Please design the moving member of a dispensing robot's vertical axis. It links guide blocks inside a housing to a tool plate outside. 300 a year.

Datum: the blocks' front plane, at their centre; "ahead" is toward the operator.
- Four blocks, 27 wide, at ±23 vertically and ±28 across; M3 threads, 15 vertically x 20 across.
- Housing walls: inner faces at ±44.5, ending 15 ahead.
- Cover: 77 wide, 13 to 15 ahead.
- Tool plate: 108 wide, back face 26 ahead. M5 holes at ±47.5, 18 above, 17 and 52 below, all with screws but the upper right one, which the cartridge holder's clamp covers; 4 mm dowels at ±47.5, height 0.
- Belt clamp: face on the datum, M4 threads ±16.5 vertically, 2 right. Its head, 18 long, stands 6.5 ahead, from 4.7 left to 13.3 right with its screws.
- Sensor flag: M3, top end, 23 right, 3.5 ahead.

It carries 7.4 kg, 50 N of it 58 ahead. Bumpers strike both ends, 28 left, 3.5 ahead.

Only the gaps between cover and housing, 6 mm wide each side, lead from inside to outside. So I mill a U from 6061: a 7 mm plate on the blocks, and two ears 4 mm thick that pass through the gaps with 1 mm clear on both faces.

The tool's weight acts downward, in the plane where each ear is 90 deep. With all 7.4 kg taken at 58 ahead, the moment of 73 x 58 = 4,200 N mm hardly strains them.

Ahead of the housing the ears widen into lugs 9 thick, out to the tool plate's full 108. They take the M5 threads and the dowels. The lowest screws lie beyond the plate, so the lugs alone run on to 59 below the centre; a longer plate would only add mass.

The block screws are reached from the front, through counterbores that leave 3 mm under their heads. The outer ones cut 1.6 mm into the ears and leave 2.4 mm there; even ears of 2.4 mm throughout would see under 1 MPa from the weight. A 1 mm step beside the bay locates one rail's blocks. The other side has 0.5 of play.

The model, in CadQuery:

```python
"""Z slide. x runs down, y to the right and z ahead; the datum, the blocks' front plane, is at z = 28."""

import cadquery as cq


def pair(half, middle=0):
    return middle - half, middle + half


def row(pitch, count, middle=0):
    return [middle + pitch * (k - (count - 1) / 2) for k in range(count)]


PITCH = {3: 0.5}
TAP_DRILL = {3: 2.5}
CLEARANCE = {3: 3.4, 4: 4.5}
COUNTERBORE = {3: 6.2, 4: 8.2}
DOWEL_L, DOWEL_PROUD = {4: 10}, {4: 4}
DOWEL_PRESS = -0.01
DOWEL_PILOT = 0.2
SEAT = 15
RAIL_V = 28
BLOCK_U = 23
BLOCK_H = 13
BLOCK_W = 27
BLOCK_HOLES = (7.5, 10)
BLOCK_BAY = (-RAIL_V - BLOCK_W / 2, RAIL_V + BLOCK_W / 2 + 0.5)  # its first wall is the shoulder for one rail's blocks
CARRIAGE_L, CARRIAGE_Z, CARRIAGE_TOP = 90, SEAT + BLOCK_H, 35
CARRIAGE_LOW = CARRIAGE_Z - 1  # beside the blocks
CLAMP_BACK = -3
CLAMP_WINDOW = (21, 21, 3.5)
CLAMP_SCREWS = [(u, 2) for u in pair(16.5)]
FLAG_SCREW_V = -23
FLAG_SCREW_H = 3.5
SLIDE_EAR, SLIDE_LUG, SLIDE_LUG_END = (39.5, 43.5), (45, 54), 59  # the lugs reach down past the slide
PLATE = (108, 296, 8)
PLATE_DROP = 92  # the tool plate's middle lies so far below the slide's
PLATE_ROWS, PLATE_COLUMNS = row(35, 8, -12.5), pair(47.5)


def tapped(places, size, depth, run_out=3):
    """Blind threads; the tap drill goes run_out pitches deeper."""
    return places.cboreHole(TAP_DRILL[size], size, depth, depth + run_out * PITCH[size])


def counterbored(places, size, depth, sink):
    return places.cboreHole(CLEARANCE[size], COUNTERBORE[size], sink, depth)


def reamed(places, d, depth):
    """Blind; the drill goes a little deeper."""
    return places.cboreHole(round(d) - DOWEL_PILOT, d, depth, depth + 0.6)


def dowel_seats(places, d):
    return reamed(places, d + DOWEL_PRESS, DOWEL_L[d] - DOWEL_PROUD[d])


def both_sides(half):
    return half + [(-u, v) for u, v in reversed(half)]


BLOCK_SCREWS = [
    (u + du, v + dv)
    for u in pair(BLOCK_U)
    for v in pair(RAIL_V)
    for du in pair(BLOCK_HOLES[0])
    for dv in pair(BLOCK_HOLES[1])
]
LUG_DOWELS = [(0, v) for v in PLATE_COLUMNS]

inner, outer = SLIDE_EAR
lug_height = SLIDE_LUG[1] - SLIDE_LUG[0]

profile = both_sides([
    (outer, CARRIAGE_LOW),
    (outer, SLIDE_LUG[0]),
    (PLATE[0] / 2, SLIDE_LUG[0]),
    (PLATE[0] / 2, SLIDE_LUG[1]),
    (inner, SLIDE_LUG[1]),
    (inner, CARRIAGE_TOP),
]) + [
    (BLOCK_BAY[0], CARRIAGE_LOW),
    (BLOCK_BAY[0], CARRIAGE_Z),
    (BLOCK_BAY[1], CARRIAGE_Z),
    (BLOCK_BAY[1], CARRIAGE_LOW),
]
slide = cq.Workplane("YZ").polyline(profile).close().extrude(CARRIAGE_L / 2, both=True)

lugs = (
    cq.Workplane("XY", origin=((CARRIAGE_L / 2 + SLIDE_LUG_END) / 2, 0, SLIDE_LUG[0]))
    .pushPoints([(0, v) for v in pair((inner + PLATE[0] / 2) / 2)])
    .rect(SLIDE_LUG_END - CARRIAGE_L / 2, PLATE[0] / 2 - inner)
    .extrude(lug_height)
)
slide = slide.union(lugs)

lug_face = cq.Workplane("XY", origin=(0, 0, SLIDE_LUG[1]))
carriage_face = cq.Workplane("XY", origin=(0, 0, CARRIAGE_TOP))
# This short, vertical axis homes at the top
home_face = cq.Workplane(cq.Plane(
    origin=(-CARRIAGE_L / 2, -FLAG_SCREW_V, CARRIAGE_Z + FLAG_SCREW_H), xDir=(0, -1, 0), normal=(-1, 0, 0)
))

block_depth = SLIDE_LUG[1] - CARRIAGE_Z
slide = counterbored(slide.copyWorkplane(lug_face).pushPoints(BLOCK_SCREWS), 3, block_depth, block_depth - 3)

clamp_window = (
    cq.Workplane("XY", origin=(0, CLAMP_BACK - 3 + CLAMP_WINDOW[1] / 2, CARRIAGE_Z))
    .box(CLAMP_WINDOW[0], CLAMP_WINDOW[1], CARRIAGE_TOP - CARRIAGE_Z, centered=(True, True, False))
    .edges("|Z")
    .fillet(CLAMP_WINDOW[2])
)
slide = slide.cut(clamp_window)

slide = counterbored(slide.copyWorkplane(carriage_face).pushPoints(CLAMP_SCREWS), 4, CARRIAGE_TOP - CARRIAGE_Z, 4.5)
slide = tapped(slide.copyWorkplane(home_face).pushPoints([(0, 0)]), 3, 6)
slide = (
    slide.copyWorkplane(lug_face)
    .pushPoints([(PLATE_DROP - y, v) for y in PLATE_ROWS[5:] for v in PLATE_COLUMNS])
    .hole(5, lug_height)
)
slide = dowel_seats(slide.copyWorkplane(lug_face).pushPoints(LUG_DOWELS), 4)

result = slide
```
